If a shaker runs away, the plate of a slip table must be caught softly before it reaches its steel stop. There is one catcher for each direction, 50 a year in all. It sits in a well in the granite, under the plate. Heights are from the well's floor.

- Rail: crosses the well from 36 to 75.6 mm. A groove in both flanks narrows it to 52 mm over a length of 20 mm, directly in front of a steel shoulder.
- Behind the catcher: that shoulder above 36 mm, and the well's wall, 0.5 mm further back, below it.
- Striker: a saddle 140 mm wide, from 3 to 76 mm high, with a 64 mm slot open upward from 34 mm. At mid-stroke it is 36 mm from the shoulder.
- Contact after 16 mm of travel; the steel stop comes at 21 mm.
- Energy: 905 kg at 0.4 m/s (815 kg of load, 90 kg of plate and saddles).
- Well: 158 mm wide. The plate passes at 76 mm.
- Mineral oil, 10 to 45 °C.

The catcher has 5 mm in which to take ½ × 905 × 0.4² = 72 J, a mean force of 14.5 kN. Polyurethane of 95 Shore A is stiff enough for that, springs back and tolerates mineral oil. The profile is cut from 20 mm sheet, and 20 mm is also what puts first contact at 16 mm.

The block stands on the well's floor, astride the rail. Its 52 mm notch fits the groove, which keeps it from sliding along the rail, so it needs no screws. Below the notch, 36 mm of solid material fills the space under the rail.

It is 71 mm high, 5 mm below the plate. About 5,200 mm² meets the saddle, so the mean pressure is 14,500 / 5,200 = 2.8 MPa. Squeezed by a quarter of its thickness, polyurethane must bulge sideways. The block is 140 mm wide at the top and 80 mm at the foot, which leaves at least 9 mm free on each side.

The model, in build123d:

```python
"""Buffer. Polyurethane, 95 Shore A: it stands in the well astride the rail, and takes about 120 J in 5 mm.

Drawn lying down: y is the height above the well's floor, and z runs along the rail.
"""

from build123d import *

RECESS_H = 40
WELL_H = 76
SADDLE_W = 140
BUFFER_H, BUFFER_T, BUFFER_GAP, BUFFER_FOOT = 71, 20, 52, 80


def mirrored(half):
    return half + [(-x, y) for x, y in reversed(half)]


with BuildPart() as buffer:
    with BuildSketch():
        Polygon(*mirrored([(BUFFER_FOOT / 2, 0), (SADDLE_W / 2, BUFFER_H)]), align=None)
        with Locations((0, WELL_H - RECESS_H)):
            Rectangle(BUFFER_GAP, BUFFER_H, align=(Align.CENTER, Align.MIN), mode=Mode.SUBTRACT)
    extrude(amount=BUFFER_T)

result = buffer.part
```
